The back disc of a centrifugal fan wheel ties eight blades to the hub. The datum is the shaft's axis.

- Go in through a housing opening of 308, and turn inside the housing at up to 4,500 rpm.
- Centre on a hub spigot of 40 diameter and lie against the hub's 58 mm flange.
- Hold eight blades, 3 thick, that run from 84 to about 147 mm radius. Each has two tabs, 7 × 3, on its edge.
- Each blade weighs 49 g and pulls outward with 1.25 kN at full speed. A second disc takes half.
- Allow the finished wheel to be balanced to ISO 21940 G 6.3 without removing metal.
- Filtered, damp air.
- 150 a year.

At full speed the rim runs at 71 m/s. Density times speed squared gives 13.5 MPa in the disc, so strength is no problem and low weight is welcome. I laser cut it from 3 mm 5052, 300 across, which passes the housing's opening with 4 mm to spare all round.

Sixteen slots of 7.3 × 3.3 take the blades' tabs. They place every blade without a jig and are then plug welded. Half of a blade's pull is 620 N on two tabs of 21 mm² each: 15 MPa.

The centre hole is 40.2, so it slips over the spigot before welding.

A ring of sixteen 4.1 holes at 138 mm radius serves for balancing. Rivets go in on the light side, where a few grams act on a long lever.

The model, in OpenSCAD:

```openscad
// Impeller back. The hub's flange lies on z = 3 and the blades stand on z = 0; the slots are handed.
// The welded wheel is balanced on the hub's reamed bore to ISO 21940 G 6.3, with rivets in the ring of holes.

$fn = 96;

WALL_T = 3;
IMPELLER_R = 150;
BLADES = 8;
BLADE = [[84, 0], [112, -38], [116, -90]];
BLADE_TABS = [5, 42];

// A tab on each straight end of a blade.
module blade_tabs(play = 0) {
    for (i = [0 : len(BLADE_TABS) - 1]) {
        way = BLADE[i + 1] - BLADE[i];
        translate(BLADE[i])
            rotate(atan2(way.y, way.x))
                translate([BLADE_TABS[i], WALL_T / 2])
                    square([7 + play, WALL_T + play], center = true);
    }
}

// The blades' tabs are plug welded in its slots.
module impeller_disc(bore) {
    difference() {
        circle(r = IMPELLER_R, $fn = 360);
        circle(d = bore, $fn = 180);
        for (k = [0 : BLADES - 1])
            rotate(360 * k / BLADES)
                blade_tabs(0.3);
    }
}

linear_extrude(WALL_T)
    difference() {
        impeller_disc(40.2);
        for (k = [0 : 2 * BLADES - 1])
            rotate(180 * k / BLADES)
                translate([IMPELLER_R - 12, 0])
                    circle(d = 4.1);
    }
```
